A robot's screw actuator swings on two trunnions at its middle. Its housing joins motor, thrust bearings and guide tube. Distances are from the trunnion axis, positive toward the rod, in mm.

- Trunnions: shoulder screws, 10 across, with M8 x 9 threads; the shoulders end 24.9 from the middle. The free width between their bushes is 62; each bush's load acts 34.5 from the middle.
- Thrust bearings: a pair, 30 outside, from -18 to 0; 3.5 kN either way.
- Gearbox: face at -48, 26 pilot, four M4 threads on a 44 circle at 45° to the trunnions. A coupling 22 across turns in front of it.
- Guide tube: M32 x 1.5 thread from 27 to 42; its end clamps the bearings with 5.5 kN.
- Sensor clamp in front, from 46, located by a 4 mm dowel 26 off the axis, square to the trunnions.
- Sixteen a year.

Bearings, tube and gearbox must share one axis, so their seats are turned into one bar of 7075-T6, 64 mm across and 93 mm long. The bearings rest on the step from a 30 to a 26 mm bore. With clamp and peak thrust together it sees 9000 / 176 = 51 MPa.

Flats 61.8 mm apart fit between the bushes. Each has a 10 mm bore, 6 mm deep, in which the screw's shoulder stands. That bore carries the trunnion's load and its bending. Its 0.3 mm lead-in leaves 5.7 mm that bears. The load acts 6.75 mm from the middle of that length, so the pressure at its mouth is 1750 / (10 x 5.7) x (1 + 6 x 6.75 / 5.7) = 249 MPa, which 7075-T6 bears. The M8 thread only keeps the screw in. The thread alone would have to take shear and bending at its root.

The gearbox is held by long M4 screws from the front. Their heads lie deep in 8 mm counterbores, with 2 mm of wall to the tube's thread and 6 mm outside. Screws from behind would have to pass through the gearbox.

CAD program (build123d, mm):

```python
"""Actuator housing."""

import math
from functools import cache
from build123d import *

PLAY = 0.1
LEAD_IN = 0.5
SEAT = 0.02
CLEARANCE = {3: 3.4, 4: 4.5, 5: 5.5, 6: 6.6, 8: 9}
COUNTERBORE = {3: 6.5, 4: 8, 5: 10, 6: 11}
DOWEL_ROOM = 1.5
CHEEK_IN = 32
TRUNNION = 10
TRUNNION_THREAD = (8, 9)
TRUNNION_SINK, TRUNNION_LEAD_IN = 6, 0.3  # the shoulder stands so deep in the actuator's housing
BUSH_FLANGE = 1
HOUSING_D, HOUSING_Z, HOUSING_FLAT = 64, (-48, 45), CHEEK_IN - BUSH_FLANGE - PLAY
THRUST_BEARING, GEAR_PILOT = (10, 30, 18), 26  # a pair of 7200
TUBE_THREAD = (32, 1.5, 26)  # across, pitch, from
GEAR_CIRCLE, GEAR_SEAT = 44, 4
CLAMP_PIN = (4, 12)
CLAMP_PIN_X = 26


def sin(degrees):
    return math.sin(math.radians(degrees))


def cos(degrees):
    return math.cos(math.radians(degrees))


def turned_by(point, angle, about=(0, 0)):
    return about[0] + point[0] * cos(angle) - point[1] * sin(angle), about[1] + point[0] * sin(angle) + point[1] * cos(angle)


def pitch_circle(d, count, start=0):
    return [turned_by((d / 2, 0), start + 360 * k / count) for k in range(count)]


def tangents(belt, grow=0):
    """The straight runs of a belt: start, end, heading, and the radius of the circle that follows."""
    circles = [(c[0], c[1], (c[2] if len(c) > 2 else 0) + grow) for c in belt]
    runs = []
    for (x0, y0, r0), (x1, y1, r1) in zip(circles, circles[1:] + circles[:1]):
        heading = math.atan2(y1 - y0, x1 - x0) + math.asin((r0 - r1) / math.hypot(x1 - x0, y1 - y0))
        nx, ny = math.sin(heading), -math.cos(heading)
        runs.append(((x0 + r0 * nx, y0 + r0 * ny), (x1 + r1 * nx, y1 + r1 * ny), (-ny, nx), r1))
    return runs


def outline(belt, grow=0):
    runs = tangents(belt, grow)
    with BuildSketch() as sketch:
        with BuildLine():
            for (start, end, heading, radius), after in zip(runs, runs[1:] + runs[:1]):
                Line(start, end)
                if radius:
                    TangentArc(end, after[0], tangent=heading)
        make_face()
    return sketch.sketch


def turned(profile):
    """A belt of (radius, z), revolved about Z."""
    with BuildPart() as part:
        revolve(Plane.XZ * outline(profile), Axis.Z)
    return part.part


def holes(plane, points, d, depth, sink=None):
    """Holes into the face that the plane lies on. sink: a counterbore's (diameter, depth), or a countersink's diameter."""
    mouth = [(d / 2, 0)]
    if isinstance(sink, tuple):
        mouth = [(d / 2, -sink[1]), (sink[0] / 2, -sink[1]), (sink[0] / 2, 0)]
    elif sink:
        mouth = [(d / 2, (d - sink) / 2), (sink / 2, 0)]
    hole = turned([(0, -depth), (d / 2, -depth), *mouth, (0, 0)])
    return [plane.location * Pos(*point) * hole for point in points]


def facing(way, at):
    """The plane of the face that looks that way; its points are the other two coordinates, in the order x, y, z."""
    axis, sign = "XYZ".index(way[1]), 1 if way[0] == "+" else -1
    first, second = (k for k in range(3) if k != axis)
    unit = [Vector(1, 0, 0), Vector(0, 1, 0), Vector(0, 0, 1)]
    return lambda point: Plane(unit[axis] * at + unit[first] * point[0] + unit[second] * point[1], unit[first], unit[axis] * sign)


def drilled(way, at, points, d, depth, sink=None):
    return [hole for point in points for hole in holes(facing(way, at)(point), [(0, 0)], d, depth, sink)]


def shaft_end(d, z, way):
    """The chamfered end of a round, for a profile that runs toward +z: way is -1 at its start and 1 at its end."""
    return [(d / 2 - LEAD_IN, z), (d / 2, z - way * LEAD_IN)][::-way]


GEAR_HOLES = pitch_circle(GEAR_CIRCLE, 4, 45)
HOUSING_OUTSIDE = [*shaft_end(HOUSING_D, HOUSING_Z[0], -1), *shaft_end(HOUSING_D, HOUSING_Z[1], 1)]
HOUSING_INSIDE = [(TUBE_THREAD[0] / 2, HOUSING_Z[1]), (TUBE_THREAD[0] / 2, TUBE_THREAD[2] - 4), (THRUST_BEARING[1] / 2, TUBE_THREAD[2] - 4), (THRUST_BEARING[1] / 2, -THRUST_BEARING[2]),
                  (GEAR_PILOT / 2, -THRUST_BEARING[2]), (GEAR_PILOT / 2, HOUSING_Z[0])]
CLAMP_PIN_DEPTH = CLAMP_PIN[1] / 2 + DOWEL_ROOM


@cache
def make_actuator_housing():
    """A fitted bore in each flat takes a trunnion's shear and bending; its thread only keeps it in, at 12 N m."""
    with BuildPart() as housing:
        add(turned(HOUSING_OUTSIDE + HOUSING_INSIDE))
        Box(2 * HOUSING_D, 2 * HOUSING_FLAT, 4 * HOUSING_D, mode=Mode.INTERSECT)
        add(drilled("+Z", HOUSING_Z[1], GEAR_HOLES, CLEARANCE[4], HOUSING_Z[1] - HOUSING_Z[0], (COUNTERBORE[4], HOUSING_Z[1] - GEAR_SEAT)), mode=Mode.SUBTRACT)
        add(drilled("+Y", HOUSING_FLAT, [(0, 0)], TRUNNION_THREAD[0], 2 * HOUSING_FLAT), mode=Mode.SUBTRACT)
        for s, way in ((-1, "-Y"), (1, "+Y")):
            add(drilled(way, s * HOUSING_FLAT, [(0, 0)], TRUNNION, TRUNNION_SINK, TRUNNION + 2 * TRUNNION_LEAD_IN), mode=Mode.SUBTRACT)
        add(drilled("+Z", HOUSING_Z[1], [(CLAMP_PIN_X, 0)], CLAMP_PIN[0] - SEAT, CLAMP_PIN_DEPTH), mode=Mode.SUBTRACT)
    return housing.part


result = make_actuator_housing()
```
